- Stiffens one side of a lift cart's base, directly under a side rail.
- Rail: 40 mm high, 30 mm wide channel with 4 mm walls; its flat underside is the datum for heights.
- Rear neighbour: a solid steel cross beam, 25 mm high, top level with the datum. This part must carry its full load into the beam's front face.
- Front neighbour: a wheel fork that starts 628 mm ahead of that face. A 3 mm plate goes between.
- Load: the lifting ram pulls each side of the base apart with 11 kN, on a line 65 mm below the datum. Rail and this part share it, 20,000 times.
- Yard use, dust and rain. The cart is tight on mass.
- 3,000 a year.

The pull runs well below the rail, so the rail alone would bend. Metal is wanted low down and along the whole length, which points to a closed section under the rail.

I use 25 x 25 x 4 mm box tube in S355, sawn square to 625 mm and then bevelled at the rear. That leaves the 3 mm for the closing plate. The 25 mm height matches the cross beam, so the tube's end meets solid steel all round and can be butt-welded through its wall.

That weld sets the wall. For 20,000 lifts, fatigue class 36 allows 36 x (2,000,000 / 20,000)^(1/3) = 167 MPa. I estimate 147 MPa with 4 mm, still to be confirmed by an endurance test. That counts on a weld through the whole wall. With only 3 mm welded, the stress would be 147 x 4 / 3 = 196 MPa, which is too much. So the rear end has a 45° bevel all round, the full 4 mm deep, since a blunt edge left tight on the beam may not melt through. The rail will cover the top edge of this weld, so I ask the base's designer to have the tubes welded to the beam first, and the weld ground flush on top, before the rails go on. The tube is painted with the frame. It has no holes, which would only weaken it.

CAD program (CadQuery, mm):

```python
"""Rail tube, along x with its front end at +x.

The origin is the tube's middle; the datum, the rail's underside, is its top face at z = 12.5.
"""

import cadquery as cq

REAR_X, FRONT_X, PLATE_T = -500, 392, 6
DECK_L = 140
DECK_X = REAR_X - PLATE_T + DECK_L / 2
PUMP_BEAM = (50, 25, 0)
RAIL_TUBE = (25, 25, 4)  # butt-welded to the pump beam, where the base bends most
TUBE_X = DECK_X + DECK_L / 2 + PUMP_BEAM[0]
TUBE_CAP_T = 3
FORK_L = 80
TUBE_END = FRONT_X - FORK_L - TUBE_CAP_T
section = RAIL_TUBE
length = TUBE_END - TUBE_X

w, h, wall = section
bore = (
    cq.Workplane("XY")
    .box(length, w - 2 * wall, h - 2 * wall)
    .edges("|X")
    .fillet(wall / 2)
)
piece = (
    cq.Workplane("XY")
    .box(length, w, h)
    .edges("|X")
    .fillet(1.5 * wall)
    .faces("<X")
    .edges()
    .chamfer(wall)  # bevel for the weld to the pump beam, through the whole wall
    .cut(bore)
)

result = piece
```
